We need the piece that closes the open back of a battery frame, holds two cells forward and props the roof against a 50 N thumb. Measure from the frame's lower front corner at the latch end: x along, y rearward, z up, in mm.

The frame's rear plane is y 20.8 and its end walls' inner faces are near x 1.5 and 138.5. The roof's underside is z 27.2, with a rear rebate up to 28.0. Roof openings end at y 9.7, centred on x 11.5 and 58.5 (6.6 wide) and 115.3 (4.6 wide). Grooves in the end walls, around z 8.5, end at y 9.8. Shelves on the end walls, out to x 3 and 137 and with tops near z 5.5, carry the cover by its end arms. A frame finger 2.2 wide at x 70 drops behind a floor edge at y 18, 1.2 high.

The cells, up to 18.6 in diameter, lie on y 10.4, z 9.8. A board above reaches y 19.6. Potting is poured at x 118 to 134, above z 22.7. Air is 35 °C; UL 94 V0 applies. Make 300,000 yearly.

There is about 1 mm behind the cells, so the cover is a 1 mm wall and fastens with its own snap arms. PC-ABS V0, injection moulded, gives the flame rating and enough stretch for them.

Three arms reach into the roof openings and two into the end grooves, with square barbs that catch by 0.6 to 0.7 mm. A roof arm is 1.1 mm thick at its root and 10.3 long from the wall. Closing strains it by about 1.5 x 1.1 x 0.72 / 10.3² = 1.1%. The wall is open on the barb side of each arm so that the mould can form the back of the barb.

Four ribs, cut to 18.6 mm, cradle the cells. The floor rail has a notch at x 70 for the frame's finger.

Five windows above z 16.5 let air through, and the last gives access for potting. The posts between them end at z 27.9, 0.1 mm under the rebate, and take the roof's load.

The model, in FreeCAD:

```python
"""Rear cover."""

import FreeCAD as App
import Part
from FreeCAD import Vector
from math import radians, tan

LENGTH, DEPTH, HEIGHT = 140, 20.8, 29
MID_X, MID_Y = LENGTH / 2, DEPTH / 2
WALL = 1
RIB = 1.2
ROOT_R = 0.4
DRAFT = 0.5
PLAY = 0.1
RAMP = 0.5
ROOF_Z = 27.2
NOTCH_X, NOTCH_Y, NOTCH_W, NOTCH_SLANT, NOTCH_H = (1.8, 36.5, 70, 103.5, 138.2), 18, 4.2, 1.3, 4
FLOOR_W = 6.9
CRADLE_X = (22, 60, 80, 118)
SEAT_D = 18.6
COVER_X = 1.6
COVER_TOP = 27.9
SILL_Z = 16.5
COVER_WINDOWS = ((18, 27), (33, 52), (72.5, 82), (88, 106), (117.2, 135.5))  # the posts between them prop the roof
VENT_X, VENT_Z, VENT_W, VENT_H, VENT_PITCH = (11.5, 58.5), 20.8, 3.6, 1.8, (5.6, 3.3)
PEEP_W, PEEP_H = 3, 8
HOOK_W, HOOK_T, HOOK_TIP, HOOK_Z, CATCH_Y = 6, 1.1, 0.5, 8.5, 9.5
ROOF_HOOKS = (*[(x, HOOK_W) for x in VENT_X], (115.3, 4))  # x and width
ROOF_BARB = 0.8
END_BARB = 0.7
BARB_L = 2
BARB_LAND = 0.4
CELL_Z = 9.8

X_AXIS, Y_AXIS, Z_AXIS = Vector(1, 0, 0), Vector(0, 1, 0), Vector(0, 0, 1)


def prism(points, path):
    """A closed outline, extruded along the path."""
    return Part.Face(Part.makePolygon([*points, points[0]])).extrude(path)


def edges_along(shape, axis):
    return [e for e in shape.Edges if abs(e.tangentAt(e.FirstParameter).dot(axis)) > 0.99999]


def block(x0, x1, y0, y1, z0, z1, taper=0):
    """A block drawn from y0 to y1, which narrows on its way by the taper."""
    inset = (y0 - y1) * tan(radians(taper))
    return Part.makeWedge(x0 + inset, y1, z0 + inset, z0, x0,
                          x1 - inset, y0, z1 - inset, z1, x1)


def opening(x, z, width, height):
    """A cutter through the rear wall, centred on x and z, with rounded corners."""
    cutter = block(x - width / 2, x + width / 2, DEPTH, DEPTH - WALL, z - height / 2, z + height / 2)
    return cutter.makeFillet(ROOT_R, edges_along(cutter, Y_AXIS))


def floor_rail(x0, x1, wall, tip):
    """A strip of floor from the inner face of a long wall, with a rounded root."""
    way = 1 if tip > wall else -1
    outline = [(wall - way * WALL, 0), (tip, 0), (tip, RIB - FLOOR_W * tan(radians(DRAFT))), (wall, RIB),
               (wall, 2 * RIB), (wall - way * WALL, 2 * RIB)]
    rail = prism([Vector(x0, y, z) for y, z in outline], Vector(x1 - x0, 0, 0))
    middle = Vector((x0 + x1) / 2, wall, RIB)
    root = min(edges_along(rail, X_AXIS), key=lambda e: e.CenterOfMass.distanceToPoint(middle))
    return rail.makeFillet(ROOT_R, [root])


def notches():
    """Notches in the upper and lower rear edges, in line with the frame's; the lower middle one takes the barb of the frame's finger."""
    half, deep = NOTCH_W / 2, DEPTH - NOTCH_Y
    outline = [(-half, 0), (half, 0), (half + NOTCH_SLANT, deep), (-half - NOTCH_SLANT, deep)]
    notch = prism([Vector(x, y, 0) for x, y in outline], Vector(0, 0, NOTCH_H))
    return [notch.translated(Vector(x, NOTCH_Y, z)) for z in (0, HEIGHT - NOTCH_H) for x in NOTCH_X]


def cell_seat():
    return Part.makeCylinder(SEAT_D / 2, LENGTH, Vector(0, MID_Y, CELL_Z), X_AXIS)


def hook(barb, width):
    """A tapered snap arm along -y with its barb on top; both faces lean toward the barb, so that it leaves the mould."""
    reach, slope = DEPTH - CATCH_Y, tan(radians(DRAFT))
    tip = reach + BARB_L
    side = [(0, 0), (-reach, reach * slope), (-reach, barb + reach * slope),
            (-reach - BARB_LAND, barb + reach * slope), (-tip, 0), (-tip, -HOOK_TIP), (0, -HOOK_T)]
    arm = prism([Vector(-width / 2, y, z) for y, z in side], Vector(width, 0, 0))
    half, half_tip = width / 2, width / 2 - tip * slope
    outline = [(-half, 0), (-half_tip, -tip), (half_tip, -tip), (half, 0)]
    plan = prism([Vector(x, y, -2 * HOOK_T) for x, y in outline], Vector(0, 0, 4 * HOOK_T))
    tip_edges = [e for e in edges_along(plan, Z_AXIS) if e.CenterOfMass.y < -reach]
    return arm.common(plan.makeChamfer(RAMP, tip_edges))


def over_hook(width):
    """The room over a snap arm, from its root to the back of its barb."""
    return block(-width / 2, width / 2, 0, CATCH_Y - DEPTH, -HOOK_T / 2, 3 * HOOK_T, DRAFT)


HOOKS = [*[(App.Placement(Vector(x, DEPTH, ROOF_Z - PLAY), App.Rotation()), ROOF_BARB, width)
           for x, width in ROOF_HOOKS],
         *[(App.Placement(Vector(x, DEPTH, HOOK_Z), App.Rotation(Y_AXIS, turn)), END_BARB, HOOK_W)
           for x, turn in ((COVER_X, -90), (LENGTH - COVER_X, 90))]]

inside = DEPTH - WALL
cover = block(COVER_X, LENGTH - COVER_X, DEPTH, inside, 0, COVER_TOP)
cover = cover.fuse(
    floor_rail(COVER_X, LENGTH - COVER_X, inside, DEPTH - FLOOR_W)
    .common(block(COVER_X, LENGTH - COVER_X, inside, DEPTH - FLOOR_W, 0, CELL_Z, DRAFT))
)
for x in CRADLE_X:
    cover = cover.fuse(block(x - WALL / 2, x + WALL / 2, inside, DEPTH - FLOOR_W, WALL / 2, SILL_Z, DRAFT))
cover = cover.removeSplitter().cut(cell_seat())

for x0, x1 in COVER_WINDOWS:
    cover = cover.cut(block(x0, x1, DEPTH, inside, SILL_Z, SILL_Z + HEIGHT))
for x in VENT_X:
    for column in (-0.5, 0.5):
        for row in (-1, 0, 1):
            cover = cover.cut(opening(x + column * VENT_PITCH[0], VENT_Z + row * VENT_PITCH[1], VENT_W, VENT_H))
peep = opening(MID_X, CELL_Z + WALL, PEEP_W, PEEP_H)
cover = cover.cut(peep)
for notch in notches():
    cover = cover.cut(notch)

for place, barb, width in HOOKS:
    room, arm = over_hook(width), hook(barb, width)
    room.Placement = place
    arm.Placement = place
    cover = cover.cut(room).fuse(arm)

result = cover.removeSplitter()
Part.show(result)
```
